In a rebar bender a disc wraps the bar round a pin 82 mm tall, and this blade holds the bar's tail, travelling 88 mm to the right with it so that the bar doesn't scrape. From the pin's axis and the work surface, its bar side lies 38 mm behind the axis; it runs greased on a fixed plate 54 mm behind (168 to 30 mm left, 2 to 67 mm up), hangs on that plate's top edge by a strip with four M6 threads at 46 mm pitch (middle 101.5 mm left, 77 mm up), and carries a guide stud with a 16 mm shoulder and M10 thread, tightened to 40 N m, 136 mm left and 39 mm up. A 20 mm bar pushes with 5.5 kN, 4 mm bar mustn't slip underneath, the disc's own blade starts 4 mm left of the axis, mill scale is everywhere, and 800 are needed a year.

Scale grinds at the face that holds the bar, so the blade is milled from 42CrMo4 and that face is induction hardened. The hard zone stops below the row of screws.

The blade is 16 mm thick, which fills the space between bar and plate. At 163 mm long it still has 65 mm of its length on the plate after the full 88 mm of travel, and at rest it ends 16 mm short of the disc's blade. It is 84 mm high and starts 1 mm above the work surface, so a 4 mm bar can't get under it, and it reaches 3 mm past the pin's top.

Nothing may stand out on the bar's side. The four M6 heads sit in counterbores 12 mm wide and 8 mm deep. The stud's M10 thread starts 3 mm below the face, under the hard skin, and keeps 13 mm of length. The two upright edges are rounded to 2 mm so that they don't notch the bar.

The model, in build123d:

```python
"""Sliding blade, lying on its back with the bar side on z = 0.

x runs to the right from its left end, 183 mm left of the pin's axis; y runs from its lower edge, 1 mm above the work surface, to its upper one.
SLIDE_X and STUD_X are places in the machine, where the pin's axis is at -192; WORK_Z, BLADE_Z and STUD_Z are heights above the floor.
"""

from build123d import *

WORK_Z = 805
EDGE_R = 2  # on the two upright edges of the bar side
BLADE_Z = WORK_Z + 1
BLADE_H = 84
SLIDE_X, SLIDE_L, SLIDE_T = -375, 163, 16
STRIP_PITCH = 46
STRIP_SCREW_DOWN = 8
STRIP_SEAT = (12, 8)
STUD_X, STUD_Z = -328, 844
STUD_MOUTH = (10.5, 3)  # the counterbore that keeps the stud's thread under the blade's hard skin


def outline(points, radius=0):
    """A face with these corners, each rounded by its third number or else by radius."""
    face = Face(Wire.make_polygon([(*p[:2], 0) for p in points]))
    face = face if face.normal_at().Z > 0 else Face(Wire.make_polygon([(*p[:2], 0) for p in reversed(points)]))
    radii = {p[:2]: (*p, radius)[2] for p in points}
    for r in sorted(set(radii.values()) - {0}):
        face = face.fillet_2d(r, [face.vertices().sort_by_distance(p)[0] for p in radii if radii[p] == r])
    return face


def turned(profile):
    """The half section of a round piece from corners (diameter, z) or (diameter, z, radius), to revolve about Z."""
    return Plane.XZ * outline([(d / 2, *rest) for d, *rest in profile])


def strip_screws():
    return [SLIDE_L / 2 + STRIP_PITCH * (k - 1.5) for k in range(4)]


def counterbore(d, seat, t):
    """Through a hardened plate from z = 0, with a radius under the screw's head."""
    return revolve(turned([(0, 0), (seat[0], 0), (seat[0], -seat[1], 0.5), (d, -seat[1]), (d, -t), (0, -t)]), Axis.Z, mode=Mode.PRIVATE)


screw_hole = counterbore(6.6, STRIP_SEAT, SLIDE_T)
with BuildPart() as part:
    Box(SLIDE_L, BLADE_H, SLIDE_T, align=(Align.MIN, Align.MIN, Align.MAX))
    fillet(part.edges().filter_by(Axis.Y).group_by(Axis.Z)[-1], EDGE_R)
    with Locations(*[(x, BLADE_H - STRIP_SCREW_DOWN) for x in strip_screws()]):
        add(screw_hole, mode=Mode.SUBTRACT)
    with Locations((STUD_X - SLIDE_X, STUD_Z - BLADE_Z)):
        CounterBoreHole(10 / 2, STUD_MOUTH[0] / 2, STUD_MOUTH[1])  # M10

result = part.part
```
